- Underside of a toy drone, carrying drives, battery, skids and camera. Origin: body centre at the seam; z up, y rearward, r along diagonals; mm.
- Upper half: rim 36 out at the waist, radius 18 round r 113, rebated 0.9; bosses r 44, z 13, and over the drives' screws, z -2.
- Four drives: feet z -3, screws r 98.7, ±8.2 across, peg 1.5 at r 128.3; shaft foot z -8.5; 0.61 N lift; need air.
- Lamps 11.8 x 5, r 75, flange z -7.
- Wires along each arm, z -5 at r 65: two of 0.7 to the motor, 4.5 to one side; two of 0.6 to the lamp, 4.5 to the other.
- Skid pegs 2.8 x 6, x ±44.5, y ±38, seat z -12; screws ±39.5, ±34.5, z -21.
- Cell underside z -21. Tray z -22, screws ±20.5, 13.6. Door 25.5 wide; hinge pins 2.4, y 25, z -23.4.
- Switch 3.7 x 8.5 at -19, 7; socket 3.7 x 7.3 at 19, 7.
- Camera foot 10 wide, z -29.8, relieved 0.8 from y -7.5 to 0.5; toes 7 and 10 wide, flush at x 5, hook forward at y -14.5, 3.6; barb y 17.
- 100,000 yearly.

Almost everything here meets the shell from straight above or below, so I mould it in ABS, parted at the seam, and let plain pins form the wells and windows. The wall is 0.9 mm. A lip 0.8 mm high enters the upper half's rebate and lines up the rims.

The screws into the upper half rise through 3.6 mm wells, so their heads sit inside the skin. The pod screws also pass through the drives' feet and hold them.

Under each rotor, four windows between 3 mm spokes let air in, and two louvres on the arm feed the motor. Crossed ribs there carry a pip 0.2 mm below the shaft, which stops the shaft dropping when its propeller is off.

The cell rests on two rails with ramped ends, so it slides in without catching. Each skid peg has a 3 mm hole, with a recess round the post to take side knocks. Two ledges inside the belly pad hold the camera's toes.

The model, in build123d:

```python
"""Lower shell."""

import functools
import math
from build123d import *

SPAN = 160  # between neighbouring rotor shafts
ROTOR_S = SPAN / math.sqrt(2)
ARM_ANGLES = (-45, -135, 135, 45)  # front left, front right, rear right, rear left
ARMS = [Rot(0, 0, angle) for angle in ARM_ANGLES]
WALL = 0.9
RIB = 1
DRAFT = 0.6
PLAY = 0.25  # round moulded pieces that move
WAIST = 36  # centre to the rim between two arms
WAIST_S = WAIST / math.sqrt(2)
POD_R = 18
RIM = [(WAIST_S, WAIST_S), (37, 17.5), (51, 13), (68, 10.5), (82, 9.7), (91, 10.5), (98, 13.2), (105, 16.3), (ROTOR_S, POD_R)]  # s, half width
CROWN = [(0, 25.5, 2.6), (30, 22.7, 2.3), (55, 17.5, 2.2), (80, 12.3, 2.2), (96, 11, 2.3), (ROTOR_S, 12, 2.4)]  # radius, height, fullness
KEEL = [(0, 28.8, 4), (30, 26.6, 3.6), (47, 21, 3.2), (60, 16, 2.8), (74, 11.5, 2.6), (86, 9, 2.6), (93, 9.5, 2.6), (101, 12.8, 2.7), (ROTOR_S, 14, 2.8)]  # radius, depth, fullness
FAN_S = 58  # up to here the sections swing from the waist round to square with the arm
RIM_DRAFT = 2
STATIONS = [WAIST_S + (ROTOR_S - WAIST_S) * k / 36 for k in range(36)] + [ROTOR_S]
LAP_H, LAP_GAP = 0.8, 0.12  # lap joint
SPRUE_D, SPRUE_STUB = 3, 0.3  # the gate, under the camera bracket
MODULE, PINION_TEETH, GEAR_TEETH = 0.4, 12, 60
CENTRES = MODULE * (PINION_TEETH + GEAR_TEETH) / 2
MOTOR_S = ROTOR_S - CENTRES
MOTOR_LEAD_D = 0.7
MOTOR_Z = -2  # front face of the can, on the carrier's plate
CARRIER_Z = -3  # underside of the plate
CARRIER_FOOT, CARRIER_EARS = 15.2, [(-CENTRES, 8.2), (-CENTRES, -8.2)]  # from the rotor shaft
CARRIER_PEG_D, CARRIER_PEG_L, CARRIER_POST_D, CARRIER_EAR_W = 1.5, 2.5, 3.4, 4
SHAFT_Z = -8.5
THRUST_GAP, THRUST_PIP_D, FLOOR_RIB_Z = 0.2, 1.6, -10.6  # the pip under the shaft, and the ribs that carry it
SLIP = 0.2
TOWER_DRAFT = 3
NUB_R, NUB_D, NUB_Z = 15.3, 3, -11.8
VENT_R, VENT_SPOKE = 11, 3  # four windows under the gear
LOUVRE_S, LOUVRE_L, LOUVRE_W, LOUVRE_T = 89, 10, 2, 2  # let air in to the motor
SCREW_L = 5
PILOT_D, CLEAR_D, BOSS_D, WELL_D = 1.3, 2, 3.4, 3.6
ARM_SCREW_S, ARM_SCREW_Z = 44, 13  # the bosses meet at this height
POD_SCREWS = [(ROTOR_S + s, t) for s, t in CARRIER_EARS]  # through both shells and the carrier's ears
SKID_X, SKID_Y = 44.5, 38
SKID_SEAT_Z, SKID_PEG_D, SKID_PEG_L = -12, 3, 6
SKID_POST = (8, 3.8)
SKID_SCREW = (-5, 34.5)
SKID_EAR_Z = -21
LAMP_S = 75
LENS_L = 12
LENS_W = 5.2
LENS_SEAT_Z = -7
WIRE_RIB_S, WIRE_T, WIRE_Z, WIRE_RIB_TOP = 65, 4.5, -5, -3
LAMP_LEAD_D, WIRE_PINCH = 0.6, 0.05  # each slot is so much narrower than the pair of wires in it
BATTERY_Z = -21
BAY_HALF = 13
BAY_FRONT = -16.8
RAIL_X, RAIL_FRONT, RAIL_REAR, RAIL_RAMP = 9.5, -12, 20, (3.5, 2)  # the cell slides on two rails; length and drop of their lead-in
TRAY_Z = -22
TRAY_SCREWS = [(20.5, 13.6), (-20.5, 13.6)]
HINGE_Y, HINGE_Z, HINGE_PEG_D, HINGE_PEG_X = 25, -23.4, 2.4, 16
DOOR_FRONT = 24.5
DOOR_GAP = 1.5
SWITCH, SWITCH_AT, SWITCH_TRAVEL, SWITCH_LEVER = (3.7, 8.5, 3.5), (-19, 7), 2, (1.5, 2, 4)
CAMERA_SOCKET = (3.7, 7.3, 4.2)
CAMERA_PLUG = (2.4, 4.4, 9)
CAMERA_SOCKET_AT = (19, 7)
SWITCH_Z, CAMERA_SOCKET_Z = (TRAY_Z - SLIP - size[2] for size in (SWITCH, CAMERA_SOCKET))  # floors of their pockets
MOUNT_Z, MOUNT_W, MOUNT_FRONT, MOUNT_REAR = -29.8, 13.5, -22, 20.5  # pad under the belly
BRACKET_W = 10
TOES = [(-14.5, 7), (3.6, BRACKET_W)]  # y of each ledge's edge, and the toe's width; unlike, so the camera faces forward only
TOE_L = 2.2
TOE_NECK = 2
TOE_TRAVEL = 2.6
LEDGE_H = 2.6
CLIP_Y = 17
CLIP_L = 2
GATE_Y = -3.5


def slope(angle):
    return math.tan(math.radians(angle))


def peg(d, root, tip, taper=DRAFT, mode=Mode.ADD):
    """A round boss or core pin along z: d across at its tip, wider by the draft toward its root."""
    ends = (d / 2 + abs(tip - root) * slope(taper), d / 2)
    with Locations((0, 0, (root + tip) / 2)):
        if taper:
            Cone(*(ends if tip > root else ends[::-1]), abs(tip - root), mode=mode)
        else:
            Cylinder(d / 2, abs(tip - root), mode=mode)


def rib(length, width, root, tip, corner=0.0, taper=DRAFT, mode=Mode.ADD):
    """A rib, pad or pocket along z: length by width at its tip, wider by the draft toward its root."""
    with BuildPart() as body:
        with BuildSketch():
            if corner >= width / 2:
                SlotOverall(length, width)
            elif corner:
                RectangleRounded(length, width, corner)
            else:
                Rectangle(length, width)
        extrude(amount=-abs(tip - root))
        if taper:
            draft(body.faces().sort_by(Axis.Z)[1:-1], Plane.XY, taper)
    add(Plane((0, 0, tip), (1, 0, 0), (0, 0, tip - root)).location * body.part, mode=mode)


def fair(rows, column, x, first=0.0):
    """A draughtsman's spline through one column of a table: it starts at the slope first and ends level."""
    xs, ys = [row[0] for row in rows], [row[column] for row in rows]
    steps = [b - a for a, b in zip(xs, xs[1:])]
    rates = [(b - a) / step for a, b, step in zip(ys, ys[1:], steps)]
    slopes = [first] + [0.0] * len(steps)
    for _ in range(12):
        for i in range(1, len(steps)):
            slopes[i] = (steps[i] * (3 * rates[i - 1] - slopes[i - 1]) + steps[i - 1] * (3 * rates[i] - slopes[i + 1])) / (2 * (steps[i - 1] + steps[i]))
    x = min(x, xs[-1])
    i = max(0, sum(x > v for v in xs) - 1)
    u = (x - xs[i]) / steps[i]
    return (1 - u) ** 2 * ((1 + 2 * u) * ys[i] + u * steps[i] * slopes[i]) + u * u * ((3 - 2 * u) * ys[i + 1] + (u - 1) * steps[i] * slopes[i + 1])


def skin_point(side, s, turn):
    """A point of the upper (1) or lower (-1) skin, on the section from an arm's ridge (turn 0) to the rim at s (turn 1)."""
    rows = CROWN if side > 0 else KEEL
    half = fair(RIM, 1, s, -1)
    swing = min((s - WAIST_S) / (FAN_S - WAIST_S), 1)
    ridge = s * (1 - (1 - swing) ** 2 * (1 + 1.8 * swing))
    full = fair(rows, 2, ridge)
    out, up = math.sin(turn * math.pi / 2), math.cos(turn * math.pi / 2)
    size = (abs(out) ** full + abs(up) ** full) ** (1 / full)
    out, up = out / size, up / size
    out *= 1 - slope(RIM_DRAFT) * up * fair(rows, 1, s) / math.hypot(s - ridge, half)
    x, y = ridge + out * (s - ridge), out * half
    return Vector(x, y, side * up * fair(rows, 1, math.hypot(x, y)))


def wall_point(side, s, turn, inset):
    """The same point, inset into the wall; it stays in the planes where neighbouring patches meet."""
    point = skin_point(side, s, turn)
    x, y, z = (skin_point(side, s + 1e-3, turn) - point).cross(skin_point(side, s, turn + 1e-3) - point).normalized() * side
    if s == WAIST_S:
        x = y = (x + y) / 2 * (turn > 0)
    return point - Vector(x * (s < ROTOR_S), y * (turn > 0), z * (turn < 1)) * inset


@functools.cache
def hull(side, inset=0.0, past=0.0):
    """One half of the body as a solid: a flank lofted from the waist to the rotor, turned round the pod, and patterned. past carries the rim on beyond the seam."""
    sections = []
    for s in STATIONS:
        points = [wall_point(side, s, k / 12, inset) for k in range(13)]
        skirt = [Edge.make_line(points[-1], points[-1] - Vector(0, 0, side * past))] if past else []
        sections.append(Wire([Edge.make_spline(points, parameters=list(range(13))), *skirt]))
    flank = Shell.make_loft(sections).faces()
    pod = [Face.revolve(edge, -90, Axis((ROTOR_S, 0, 0), (0, 0, 1))).transform_geometry(Matrix()) for face in flank for edge in face.edges() if abs((edge @ 0.5).X - ROTOR_S) < 1e-4]
    faces = [face.rotate(Axis.Z, angle) for angle in ARM_ANGLES for half in (*flank, *pod) for face in (half, half.mirror(Plane.XZ))]
    rim = [edge for face in faces for edge in face.edges() if all(abs((edge @ u).Z + side * past) < 1e-5 for u in (0, 0.5, 1))]
    return Solid(Shell([*faces, Face(Wire(rim))]))


def rim_outline(inset):
    """The shells' outline at the seam."""
    flank = Edge.make_spline([wall_point(1, s, 1, inset) for s in STATIONS], parameters=STATIONS)
    radius = (flank @ 1).Y
    pod = Edge.make_three_point_arc((ROTOR_S, radius), (ROTOR_S + radius, 0), (ROTOR_S, -radius))
    return Face(Wire([edge.rotate(Axis.Z, angle) for angle in ARM_ANGLES for edge in (flank, pod, flank.mirror(Plane.XZ))]))


SKID_SEATS = [(x * SKID_X, y * SKID_Y) for x in (1, -1) for y in (1, -1)]
SKID_SCREWS = [(x * (SKID_X + SKID_SCREW[0]), y * SKID_SCREW[1]) for x in (1, -1) for y in (1, -1)]
DEEP, POD_DEEP = MOUNT_Z - 2, -KEEL[-1][1] - 2  # below all of the lower shell, and below a pod


def bracket_seat(z, side):
    """A face that the camera bracket bears on from above (1) or below (-1); it leans by the bracket's draft, so that they touch right across."""
    return Pos(0, 0, z + side * BRACKET_W / 2 * slope(DRAFT)) * Rot(0, side * DRAFT, 0)


@functools.cache
def lower_body(inset):
    """The lower shell as a solid: its outside, or with the wall as inset the room in it."""
    with BuildPart() as part:
        add(hull(-1, inset, 2 * LAP_H if inset else 0))
        with Locations(bracket_seat(MOUNT_Z, -1) * Pos(0, (MOUNT_FRONT + MOUNT_REAR) / 2)):
            rib(MOUNT_W - 2 * inset, MOUNT_REAR - MOUNT_FRONT - 2 * inset, BATTERY_Z - MOUNT_Z, inset, 2 - inset, TOWER_DRAFT)  # camera pad
        if not inset:
            add(Solid.extrude(rim_outline((WALL + LAP_GAP) / 2), (0, 0, LAP_H)))  # lip of the lap joint
            with Locations(*[arm * Pos(ROTOR_S + NUB_R, 0) for arm in ARMS]):
                add(nub())
            with Locations((0, GATE_Y)):
                peg(SPRUE_D, MOUNT_Z + WALL / 2, MOUNT_Z - SPRUE_STUB, 0)  # what the cutter leaves of the sprue
            with Locations(*SKID_SCREWS):
                peg(BOSS_D, SKID_EAR_Z + 4, SKID_EAR_Z)  # pads for the skids' ears
    return part.part


def nub():
    with BuildPart() as part:
        peg(NUB_D, CARRIER_Z - 3, NUB_Z, 5)
        fillet(part.edges().group_by(Axis.Z)[0], 1.1)
    return part.part


@functools.cache
def lower_fittings():
    """Bosses, ribs and pockets inside the lower shell."""
    with BuildPart() as arm_set:
        with Locations((ARM_SCREW_S, 0)):
            peg(WELL_D + 2 * WALL, DEEP, ARM_SCREW_Z)
        with Locations(*POD_SCREWS):
            peg(WELL_D + 2 * WALL, POD_DEEP, MOTOR_Z - SLIP)
        with Locations(Pos(MOTOR_S, 0) * Rot(0, 0, 90)):
            rib(2 * CARRIER_EARS[0][1] + CARRIER_EAR_W + 0.15, CARRIER_EAR_W + 0.15, 0, CARRIER_Z, CARRIER_EAR_W, mode=Mode.SUBTRACT)  # seats that locate the carrier's ears
        with Locations((ROTOR_S + POD_R - 0.8, 0)):
            rib(4, RIB, POD_DEEP, CARRIER_Z)  # ties the outer post to the wall
        with Locations((ROTOR_S + CARRIER_FOOT, 0)):
            peg(CARRIER_POST_D, POD_DEEP, CARRIER_Z)
            peg(CARRIER_PEG_D + 0.1, CARRIER_Z, CARRIER_Z - CARRIER_PEG_L - 1, 0, Mode.SUBTRACT)
        with Locations((ROTOR_S, 0)):
            peg(THRUST_PIP_D, POD_DEEP, SHAFT_Z - THRUST_GAP, 5)  # holds the shaft up while its propeller is off, and takes a landing upside down
            with PolarLocations(0, 2, 0, 180):
                rib(2 * POD_R, WALL, POD_DEEP, FLOOR_RIB_Z)
        with Locations((LAMP_S, 0)):
            rib(LENS_L + 2 * WALL, LENS_W + 2 * WALL, -20, LENS_SEAT_Z, LENS_W)
        with Locations((WIRE_RIB_S, 0)):
            rib(WALL, 2 * POD_R, -20, WIRE_RIB_TOP)
            for t, lead in ((WIRE_T, MOTOR_LEAD_D), (-WIRE_T, LAMP_LEAD_D)):
                with Locations((0, t)):
                    rib(3, 2 * lead - WIRE_PINCH, 1, WIRE_Z - 1, mode=Mode.SUBTRACT)
    with BuildPart() as rail:
        with Locations((0, (RAIL_FRONT + RAIL_REAR) / 2)):
            rib(WALL, RAIL_REAR - RAIL_FRONT, DEEP, BATTERY_Z)
        split(bisect_by=Plane((0, RAIL_REAR - RAIL_RAMP[0], BATTERY_Z), z_dir=(0, RAIL_RAMP[1], RAIL_RAMP[0])), keep=Keep.BOTTOM)
    with BuildPart() as part:
        with Locations(*ARMS):
            add(arm_set.part)
        with Locations(*SKID_SEATS):
            rib(SKID_POST[0] + 0.4 + 2 * WALL, SKID_POST[1] + 0.4 + 2 * WALL, DEEP, SKID_SEAT_Z + WALL, SKID_POST[1])
            peg(SKID_PEG_D + 2 * RIB, SKID_SEAT_Z, SKID_SEAT_Z + SKID_PEG_L + 0.5 + WALL)
        with Locations(*SKID_SCREWS):
            peg(BOSS_D, DEEP, SKID_EAR_Z + SCREW_L)
        with Locations(*TRAY_SCREWS):
            peg(BOSS_D, DEEP, TRAY_Z)
            peg(PILOT_D, TRAY_Z, DEEP, 0, Mode.SUBTRACT)
        with Locations(*[(side * (BAY_HALF + RIB / 2), BAY_FRONT + 2) for side in (1, -1)]):
            rib(3.6, WALL, DEEP, TRAY_Z)  # the front of the tray stands on these
        with Locations((RAIL_X, 0), (-RAIL_X, 0)):
            add(rail.part)
        with Locations(*[(side * (BAY_HALF + HINGE_PEG_X + 0.8) / 2, HINGE_Y) for side in (1, -1)]):
            rib(HINGE_PEG_X - BAY_HALF - 0.2, HINGE_PEG_D + PLAY + 2 * RIB, DEEP, TRAY_Z)  # hinge bosses, clear of the door's opening
            rib(6, HINGE_PEG_D + PLAY, TRAY_Z, HINGE_Z - (HINGE_PEG_D + PLAY) / 2, mode=Mode.SUBTRACT)
        for at, (width, length, _), floor in ((SWITCH_AT, SWITCH, SWITCH_Z), (CAMERA_SOCKET_AT, CAMERA_SOCKET, CAMERA_SOCKET_Z)):
            with Locations(at):
                rib(width + SLIP + 2 * WALL, length + SLIP + 2 * WALL, DEEP, TRAY_Z)
                rib(width + SLIP, length + SLIP, TRAY_Z, floor, mode=Mode.SUBTRACT)
        add(hull(-1, WALL / 2, 15), mode=Mode.INTERSECT)
        with Locations(*[bracket_seat(MOUNT_Z + LEDGE_H, 1) * Pos(0, y - TOE_L / 2 + 0.1) for y, _ in TOES]):
            rib(MOUNT_W - WALL, TOE_L - 0.4, WALL / 2 - LEDGE_H, 0, taper=RIM_DRAFT)  # ledges for the camera bracket's toes
    return part.part


@functools.cache
def lower_openings():
    """Wells, windows and vents that are open from below."""
    with BuildPart() as arm_set:
        for places, deep, z in (([(ARM_SCREW_S, 0)], DEEP, ARM_SCREW_Z), (POD_SCREWS, POD_DEEP, CARRIER_Z)):
            with Locations(*places):
                peg(WELL_D, deep, z - WALL)
                peg(CLEAR_D, z - WALL, z, 0)
        with Locations((LAMP_S, 0)):
            rib(LENS_L, LENS_W, DEEP, LENS_SEAT_Z, LENS_W)
        with Locations((LOUVRE_S, LOUVRE_T), (LOUVRE_S, -LOUVRE_T)):
            rib(LOUVRE_L, LOUVRE_W, POD_DEEP, LENS_SEAT_Z, LOUVRE_W)
        with BuildSketch(Plane((ROTOR_S, 0, POD_DEEP))) as windows:
            Circle(VENT_R)
            with PolarLocations(0, 2, 0, 180):
                Rectangle(2 * POD_R, VENT_SPOKE, mode=Mode.SUBTRACT)
            fillet(windows.vertices(), 1.5)
        extrude(amount=FLOOR_RIB_Z - POD_DEEP)
    with BuildPart() as part:
        with Locations(*ARMS):
            add(arm_set.part)
        with Locations(*SKID_SEATS):
            rib(SKID_POST[0] + 0.4, SKID_POST[1] + 0.4, DEEP, SKID_SEAT_Z, SKID_POST[1])
            peg(SKID_PEG_D, SKID_SEAT_Z, SKID_SEAT_Z + SKID_PEG_L + 0.5, 0)
        with Locations(*SKID_SCREWS):
            peg(PILOT_D, DEEP, SKID_EAR_Z + SCREW_L, 0)
        with Locations(SWITCH_AT):
            rib(SWITCH_LEVER[0] + 1, SWITCH_LEVER[1] + SWITCH_TRAVEL + 1, DEEP, SWITCH_Z)
        with Locations(CAMERA_SOCKET_AT):
            rib(CAMERA_PLUG[0] + 0.4, CAMERA_PLUG[1] + 0.4, DEEP, CAMERA_SOCKET_Z)
        for y, width in TOES:
            with Locations(((BRACKET_W - width) / 2, y + (TOE_NECK + TOE_TRAVEL + SLIP) / 2)):
                rib(width + 0.1, TOE_NECK + TOE_TRAVEL + SLIP, DEEP, MOUNT_Z + WALL + 0.1, taper=0)  # for the camera bracket's toes
        with Locations((0, CLIP_Y - CLIP_L / 2)):
            rib(BRACKET_W + 0.1, CLIP_L + 0.1, DEEP, MOUNT_Z + WALL + 0.1, taper=0)  # and for its barb
        with Locations((0, DOOR_FRONT - DOOR_GAP + 10)):
            rib(2 * BAY_HALF, 20, DEEP, 2)  # the battery door's opening
    return part.part


with BuildPart() as shell:
    add(lower_body(0))
    add(lower_body(WALL), mode=Mode.SUBTRACT)
    add(lower_fittings())
    add(lower_openings(), mode=Mode.SUBTRACT)

result = shell.part
```
